Customers screw their vacuum hose into this piece, which leads 20 m³/h of air down into a vane pump and gives its shut-off valve a seat. It sits on a flat iron face, 60 × 65 mm, tilted 45° from level. From that face's centre, x down-slope and y along the pump (mm): a 48×2 O-ring is centred on 0, 0; M6 screws enter at 23, −25 and −23, 25; the valve's rubber facing, 31 across, closes flat against the joint plane at −4, 0, with a 9.5 button standing 2 above it. The hose has a G1/2 stud 14 long, comes from straight above and may pull 50 N sideways; a mesh screen 18.8 across and 2.5 high must fit below the stud. Full vacuum inside, 1,500 a year.

The face is tilted and the hose vertical, so the housing is a flange with a spout set at 45° to it. A356 from a gravity die gives this shape with a cored, bent passage, and only faces, groove, valve opening, thread and screw holes are machined.

The passage is 15 mm wide: 0.0056 m³/s through 177 mm² is 32 m/s. Where it meets the valve it opens to 28 mm, 2 mm deep. That leaves a flat ring 1.5 mm wide under the 31 mm facing as the seat, cut level with the joint. The valve's button has room in the opening.

The spout is 37 mm across, so about 8 mm of metal surrounds the thread. The thread is 14.5 mm deep and its drilled hole 17.5 mm, which leaves 3.5 mm below the stud for the screen.

Vacuum presses the housing down with about 180 N. The hose's 50 N acts 32 mm from the joint's centre, so at most 1.6 N m, which is little for two M6 screws.

The part in FreeCAD (millimetres):

```python
"""Inlet housing."""

import math

import FreeCAD as App
import Part
from FreeCAD import Vector

UP, DOWN = Vector(0, 0, 1), Vector(0, 0, -1)
G12 = dict(d=20.955, pitch=1.814, core=19, thread=20, depth=23)
INLET_TAP = dict(G12, thread=14.5, depth=17.5)  # ISO 1179-1: takes a stud of 14 above the screen
STOCK = 1.5
DIE_DRAFT = 1.5
GROOVE_W = 3
GROOVE_DEPTH = 1.5
NECK_ANGLE = 45
NECK_W = 60
VALVE_X = -4
INLET_SCREWS = [(23, -25), (-23, 25)]
INLET_T, INLET_L, INLET_RING, INLET_BORE, SPOUT_D, SPOUT_H, BEND_Z = 8, 65, 48, 15, 37, 21, 11
VALVE_SEAT = 28
VALVE_SEAT_DEPTH = 2
SPOUT = App.Placement(Vector(VALVE_X, 0, BEND_Z), App.Rotation(Vector(0, 1, 0), NECK_ANGLE - 90))  # on the inlet housing


def hole(d, depth):
    return Part.makeCylinder(d / 2, depth, Vector(0, 0, 0), DOWN)


def tapped(tap):
    return hole(tap["d"], tap["thread"]).fuse(hole(tap["core"], tap["depth"]))


def spot_face(d, height=10):
    return Part.makeCylinder(d / 2, height)


def turned(*outline):
    """Revolves a closed outline of (radius, z) about Z."""
    points = [Vector(r, 0, z) for r, z in outline]
    face = Part.Face(Part.makePolygon(points + points[:1]))
    return face.revolve(Vector(0, 0, 0), UP, 360)


def above(shape, z):
    return shape.common(Part.makeBox(200, 200, 100, Vector(-100, -100, z)))


def make_ring(inside, outside, height):
    return Part.makeCylinder(outside / 2, height).cut(Part.makeCylinder(inside / 2, height))


def inlet_core():
    r = INLET_BORE / 2
    bend_r = r + 1
    turn = 90 - NECK_ANGLE
    tangent = bend_r * math.tan(math.radians(turn / 2))
    start = Vector(VALVE_X, 0, BEND_Z - tangent)
    lower = Part.makeCylinder(r, start.z + 15, Vector(VALVE_X, 0, -15))
    section = Part.Face(Part.Wire(Part.makeCircle(r, start, UP)))
    bend = section.revolve(start - Vector(bend_r, 0, 0), Vector(0, -1, 0), turn)
    upper = Part.makeCylinder(r, SPOUT_H + 15 - tangent, Vector(0, 0, tangent))
    return [lower, bend, upper.transformed(SPOUT.toMatrix())]


def neck_section(y, inset):
    """Rounded rectangle across the neck at y, drawn in by inset."""
    x = NECK_W / 2 + 1 - inset
    top = INLET_T + STOCK - inset
    bottom = -STOCK - 1 + inset
    r = 1.5 - inset
    k = r * (1 - math.sqrt(0.5))

    def line(a, b):
        return Part.LineSegment(Vector(a[0], y, a[1]), Vector(b[0], y, b[1])).toShape()

    def arc(a, b, c):
        return Part.Arc(Vector(a[0], y, a[1]), Vector(b[0], y, b[1]), Vector(c[0], y, c[1])).toShape()

    return Part.Wire([
        line((-x + r, bottom), (x - r, bottom)),
        arc((x - r, bottom), (x - k, bottom + k), (x, bottom + r)),
        line((x, bottom + r), (x, top - r)),
        arc((x, top - r), (x - k, top - k), (x - r, top)),
        line((x - r, top), (-x + r, top)),
        arc((-x + r, top), (-x + k, top - k), (-x, top - r)),
        line((-x, top - r), (-x, bottom + r)),
        arc((-x, bottom + r), (-x + k, bottom + k), (-x + r, bottom)),
    ])


def inlet_blank():
    spout = turned((0, -35), (SPOUT_D / 2, -35), (SPOUT_D / 2, SPOUT_H - 1), (SPOUT_D / 2 - 2, SPOUT_H + 1), (0, SPOUT_H + 2.5))
    spout = above(spout.transformed(SPOUT.toMatrix()), INLET_T - 1)
    inset = INLET_L / 2 * math.tan(math.radians(DIE_DRAFT))
    neck = Part.makeLoft([
        neck_section(-INLET_L / 2, inset),
        neck_section(0, 0),
        neck_section(INLET_L / 2, inset),
    ], True, True)
    return neck.fuse(spout).removeSplitter()


housing = inlet_blank()
for part in inlet_core():
    housing = housing.cut(part)
housing = above(housing, 0)  # joint face and valve seat
housing = housing.cut(make_ring(INLET_RING, INLET_RING + 2 * GROOVE_W, GROOVE_DEPTH))
housing = housing.cut(spot_face(VALVE_SEAT, VALVE_SEAT_DEPTH).translated(Vector(VALVE_X, 0, 0)))

spout_end = (SPOUT * App.Placement(Vector(0, 0, SPOUT_H), App.Rotation())).toMatrix()
housing = housing.cut(spot_face(SPOUT_D + 3).transformed(spout_end))
housing = housing.cut(tapped(INLET_TAP).transformed(spout_end))

for x, y in INLET_SCREWS:
    housing = housing.cut(spot_face(12).translated(Vector(x, y, INLET_T)))
    housing = housing.cut(Part.makeCylinder(3.3, INLET_T + 2, Vector(x, y, -1)))

result = housing.removeSplitter()
Part.show(result)
```
